A robot's lift column needs an upper end that steadies its lead screw, stops the carriage and carries a cap. Datum: the turning axis at the top of the column's spine, x toward the arm, in mm.

- The spine has M5 threads at x -43 and -85, y ±63.
- The steel lead screw, 8 across, pitch 2, is 710 long and held below by its motor. It turns at up to 1,220 rpm. Its upper end, 6 across, runs at (-10, -50) in a bronze bush 9 across and 20 long.
- A rubber buffer with an M3 stud hangs at (-10, 0). The carriage may push up on it with 136 N.
- The cap stands on two M3 posts at (0, 0) and (-50, 0).
- The cap leaves an outline of 150 in y and -94 to 52 in x, less 32 x 32 at the front corners.
- Yearly number: 150.

The lead screw decides that this plate is more than a lid. With its upper end free, a steel screw of 7 mm mean diameter and 0.71 m length whips at 0.56 x 5,050 x 0.00175 / 0.71² = 9.8 Hz, about 590 rpm. It has to run at 1,220. So the plate holds a bush, pressed into a reamed 9 mm hole.

I laser-cut the outline from 9.53 mm 6061-T6 plate, then drill, ream and tap it. The thickness gives the bush a seat 9.5 mm long. It also lets the four M5 heads sink 5.5 mm, below the surface, with 4 mm of metal left under them.

The buffer sits 33 mm in front of the nearest screws. 136 N there makes 4.5 N m. Across about 125 mm of plate, less the screw heads, that is 4.5 N m / 1,890 mm³ = 2.4 MPa.

The outline stays about 3 mm inside the room under the cap, so the cap passes over the edge. The buffer and the cap's posts screw straight into M3 threads.

The part in build123d (millimetres):

```python
"""Top plate."""

from math import radians, tan
from build123d import *

X, Y, Z = Vector(1, 0, 0), Vector(0, 1, 0), Vector(0, 0, 1)
SIDES = (-1, 1)


def grid(w, h, x=0, y=0):
    return [(x + i * w / 2, y + j * h / 2) for i in SIDES for j in SIDES]


def on(way, level, points):
    """Places that face along an axis, at a level on it; points give the other two coordinates."""
    k = [abs(v) for v in way].index(1)
    return [Plane((*p[:k], level, *p[k:]), x_dir=Y if k == 0 else X, z_dir=way).location for p in points]


def at(*levels):
    """Each place of one list, within each place of the list before it."""
    places = [Pos()]
    for level in levels:
        places = [a * b for a in places for b in (level if isinstance(level, list) else [level])]
    return places


SHEET = 1.52
PLATE_T = 9.53
CLEAR = {2: 2.4, 2.5: 2.9, 3: 3.4, 4: 4.5, 5: 5.5, 6: 6.6, 8: 9}
CAP_HEAD = {2: 3.8, 2.5: 4.5, 3: 5.5, 4: 7, 5: 8.5, 6: 10, 8: 13}
BUSH_D = 9
FRONT = 52
BACK = -94.5
COLUMN_W = 150
FACET = 32
CARRIAGE_T = 19
CAP_T = 2
CAP_X = -25
BLOCK_H = 16
SPINE_X = -CARRIAGE_T - BLOCK_H
SPINE_PORTS = grid(42, 126, (SPINE_X + BACK + SHEET) / 2)
MOUNT_EDGE = 25
SCREW_X = SPINE_X + MOUNT_EDGE
SCREW_Y = -50
LIFT_BUMPER = on(-Z, 0, [(SCREW_X, 0)])[0]
CAP_SCREWS = on(Z, CAP_T, [(CAP_X + s * 25, 0) for s in SIDES])


def drill(places, d, depth=None):
    with Locations(*at(places)):
        Hole(d / 2, depth)


def counterbore(places, m, depth):
    with Locations(*at(places)):
        CounterBoreHole(CLEAR[m] / 2, CAP_HEAD[m] / 2 + 0.5, depth)


def column_corners(inset=0):
    x, y, facet = FRONT - inset, COLUMN_W / 2 - inset, FACET - inset * (1 - tan(radians(22.5)))
    return [(a, s * b) for s in SIDES for a, b in ((BACK + inset, y), (x - facet, y), (x, y - facet))[::-s]]


with BuildPart() as plate:
    with BuildSketch() as plan:
        Polygon(*column_corners(3), align=None)
        fillet(plan.vertices(), 6)
    extrude(amount=PLATE_T)
    counterbore(on(Z, PLATE_T, SPINE_PORTS), 5, 5.5)
    drill(Pos(SCREW_X, SCREW_Y), BUSH_D)
    drill([LIFT_BUMPER] + CAP_SCREWS, 3)

result = plate.part
```
